- Travelling nut of a finger drive in a prosthetic hand: a turning screw moves it 12.5 mm, and it pulls a link that bends the finger.
- Datum: axis of the link's pin; the screw comes from below.
- Guide: a reamed bore of 6.5 mm, on the screw's axis.
- Screw: M3 × 0.5, hardenable stainless steel. Its tip is 16.2 mm below the datum with the finger open, 3.7 mm with it shut.
- A clip on the screw lies 23 mm below the datum when the finger is shut.
- Link: 3 mm thick, with a toe of 2.4 mm radius, on a 2.5 mm dowel 6 mm long. It swings up to 8° and keeps the nut from turning.
- Load: 148 N in use, 626 N at worst, with the finger nearly open.
- Greased; 400 a year.

Nut and slider are one piece, because screw and guide share an axis. Phosphor bronze runs well on the steel screw and in the bore. The part is turned and tapped from bar, cross-reamed, then slotted on the mill.

**Body.** The outside is 6.44 mm, for a sliding fit in the 6.5 mm guide. It reaches 21.8 mm below the pin, which clears the clip by 1.2 mm when the finger is shut.

**Thread.** Only the lowest 7 mm is threaded; above it the bore is opened to 3.1 mm, so the screw does not rub. With the finger open, about 5 mm of thread is engaged, ten turns for the 626 N. A countersunk mouth helps the screw to start.

**Fork.** A slot 3.2 mm wide leaves the link 0.1 mm on each side. It is cut 3 mm below the pin, to clear the toe. The dowel is pressed into both ears and bears on 1.4 mm in each: 626 / (2 × 1.4 × 2.5) = 89 MPa.

CAD program (build123d, mm):

```python
"""Plunger. The lead nut, forked for the drive link."""

from build123d import *

TIGHT = 0.02  # press fit
RUNNING = 0.03  # comes off a turned shaft
LEAD_IN = 0.3
FAR = 150
PIN_D = 2.5
PLUNGER_D = 6.5
PLUNGER_TOP = 2.5
PLUNGER_L = 21.8
PLUNGER_SLOT = (3.2, 3)
PLUNGER_THREAD = 7
LEAD_D = 3


def polygon(points, radius=0):
    face = Face(Wire.make_polygon(points))
    face = face if face.normal_at().Z > 0 else Face(Wire.make_polygon(points[::-1]))
    return face.fillet_2d(radius, face.vertices()) if radius else face


def oblong(x0, x1, y0, y1, radius=0):
    return polygon([(x0, y0), (x1, y0), (x1, y1), (x0, y1)], radius)


def disc(r, at=(0, 0)):
    return Face(Wire.make_circle(r, Plane(origin=at)))


def across(face, x0, x1=None, mode=Mode.ADD):
    """Extrudes a (y, z) outline from x0 to x1, or x0 wide about the middle."""
    x0, x1 = (-x0 / 2, x0 / 2) if x1 is None else (x0, x1)
    return extrude(Plane.YZ.offset(x0) * face, x1 - x0, dir=(1, 0, 0), mode=mode)


def turned(points, frame=Location(), mode=Mode.ADD):
    """Revolves an (r, z) outline about a frame's z."""
    return revolve(frame * (Plane.XZ * polygon(points)), Axis(frame.position, Plane(frame).z_dir), mode=mode)


def seat(at, out=(0, 0, 1)):
    """A frame on a face, with z pointing out of it."""
    return Plane(origin=at, z_dir=out).location


def bore(frame, d, depth, mouth=0, point=False):
    """A hole down a frame's z, with a 90 degree mouth of that diameter, and a drill's point."""
    top = [(mouth / 2, 0), (d / 2, (d - mouth) / 2)] if mouth else [(d / 2, 0)]
    turned([(0, 0), *top, (d / 2, -depth), (0, -depth - 0.3 * d * point)], frame, Mode.SUBTRACT)


def ring_profile(bore_d, d, z0, z1, edge=LEAD_IN):
    a, b = bore_d / 2, d / 2
    return [(a, z0), (b - edge, z0), (b, z0 + edge), (b, z1 - edge), (b - edge, z1), (a, z1)]


Z = Vector(0, 0, 1)

with BuildPart() as plunger:
    turned(ring_profile(LEAD_D, PLUNGER_D - 2 * RUNNING, -PLUNGER_L, PLUNGER_TOP))
    bore(seat((0, 0, PLUNGER_TOP)), LEAD_D + 0.1, PLUNGER_TOP + PLUNGER_L - PLUNGER_THREAD, point=True)
    bore(seat((0, 0, -PLUNGER_L), -Z), LEAD_D, 1, LEAD_D + 1)
    across(oblong(-FAR, FAR, -PLUNGER_SLOT[1], FAR), PLUNGER_SLOT[0], mode=Mode.SUBTRACT)
    across(disc((PIN_D - TIGHT) / 2), FAR, mode=Mode.SUBTRACT)

result = plunger.part
```
